The wrist's pitch cylinder on an underwater arm is open at its front end. It needs a cover that also brings oil to that end.

- Datum: the housing's front face and the bore's axis; x to the right, z up.
- The bore is 36 mm, with an O-ring groove round it from 38 to 43.2 mm across.
- The face spans x = ±37 and z = −24.5 to 33.5.
- It has four M6 threads at x = ±21, z = ±15.
- Oil arrives through the face at x = −28, z = 2.5, from a 6 mm hole with its own O-ring, 9 mm across.
- Pressure: 207 bar, with peaks of 230. The piston may stop against the cover.
- The moving yoke leaves 12.5 mm ahead of the face.
- Seawater and knocks.
- 20 a year.

At 230 bar the oil pushes on everything inside the two seals: 23 × π/4 × (43.2² + 9²) = 35.2 kN, or 8.8 kN for each screw. A4-80 screws, tightened to 70% of their yield, clamp with only 0.7 × 600 × 20.1 = 8.4 kN each, and the joint would open. So the screws must be stainless of class A4-109, with a yield of 900 MPa: they clamp with 12.7 kN each, which holds to 330 bar. With only 12.5 mm of room, I choose 7075 plate, 10 mm thick, milled and hard-anodised. Four screws don't clamp its rim, so I count it as a disc that rests freely on their circle, 51.6 mm across: it bears 1.24 × 23 × (25.8/10)² = 190 MPa, against a yield of about 480. A round boss thickens the middle by 2 mm, where the piston may land.

The screw heads are sunk 6.5 mm, so that nothing stands in the yoke's way. The 3.5 mm left under each head bears 8,800 / (π × 10 × 3.5) = 80 MPa in shear.

The oil turns round inside the plate. Two 4 mm holes enter from the back, at x = −28 and at x = −8, which is inside the bore. A 3 mm hole from the left edge joins them, and an M4 plug closes its mouth. It runs between the upper and lower screws. The outer edges are rounded by 3 mm.

CAD program (OpenSCAD, mm):

```openscad
/* Pitch cap. Its four screws, of class A4-109, hold it shut to 330 bar.
The housing's front face is y = 0, ahead is -y, and the bore's axis lies at z = 22.5. */

$fn = 96;
eps = 0.01;

PITCH_OF = 0.7;  // M4
CLEAR = 6.6;  // M6
CAP_HEAD = 10;  // M6, across
POINT = 140;
PITCH_Z = 22.5;
HEAD_X = 37;
HEAD_Z = [-2, 56];
HEAD_R = 8;
PITCH_CAP_T = 10;
PITCH_CAP_BOSS = [28, 2];
PITCH_CAP_SCREWS = [for (x = [-21, 21], z = [-15, 15]) [x, PITCH_Z + z]];
PITCH_CAP_SINK = 6.5;
FEED_X = -28;
FEED_Z = 25;

// A disc on z = 0, its upper edge rounded by f.
module rounded_disc(r, h, f) {
    rotate_extrude()
        polygon(concat(
            [[0, 0], [r, 0]],
            [for (i = [0 : $fn / 4]) let (a = i * 360 / $fn)
                [r - f + f * cos(a), h - f + f * sin(a)]],
            [[0, h]]));
}

// A hole from z = 0 up to depth, with a drill's point beyond it.
module bore(d, depth, point = 180) {
    tip = point < 180 ? d / 2 / tan(point / 2) : 0;
    rotate_extrude()
        polygon([[0, -eps], [d / 2, -eps], [d / 2, depth], [0, depth + tip]]);
}

module counterbored() {
    bore(CAP_HEAD + 1, PITCH_CAP_SINK);
    bore(CLEAR, PITCH_CAP_T + eps);
}

// A blind thread over a deeper core hole.
module tapped(d, depth, pitch) {
    bore(d, depth);
    bore(d - pitch, depth + 2 * pitch, POINT);
}

module plate() {
    rotate([90, 0, 0])
        hull()
            for (x = [-HEAD_X + HEAD_R, HEAD_X - HEAD_R],
                 z = [HEAD_Z[0] + HEAD_R, HEAD_Z[1] - HEAD_R])
                translate([x, z, 0])
                    rounded_disc(HEAD_R, PITCH_CAP_T, 3);
}

module boss() {
    high = PITCH_CAP_BOSS[1];
    sunk = 1;
    translate([0, -PITCH_CAP_T + sunk, PITCH_Z])
        rotate([90, 0, 0])
            rounded_disc(PITCH_CAP_BOSS[0] / 2, high + sunk, high - 0.5);
}

module pitch_cap_holes() {
    for (s = PITCH_CAP_SCREWS)
        translate([s[0], -PITCH_CAP_T, s[1]])
            rotate([-90, 0, 0])
                counterbored();

    for (x = [FEED_X, -8])
        translate([x, 0, FEED_Z])
            rotate([90, 0, 0])
                bore(4, PITCH_CAP_T / 2 + 1, POINT);

    translate([-HEAD_X, -PITCH_CAP_T / 2, FEED_Z])
        rotate([0, 90, 0]) {
            tapped(4, 5, PITCH_OF);
            bore(3, HEAD_X - 7, POINT);
        }
}

difference() {
    union() {
        plate();
        boss();
    }
    pitch_cap_holes();
}
```
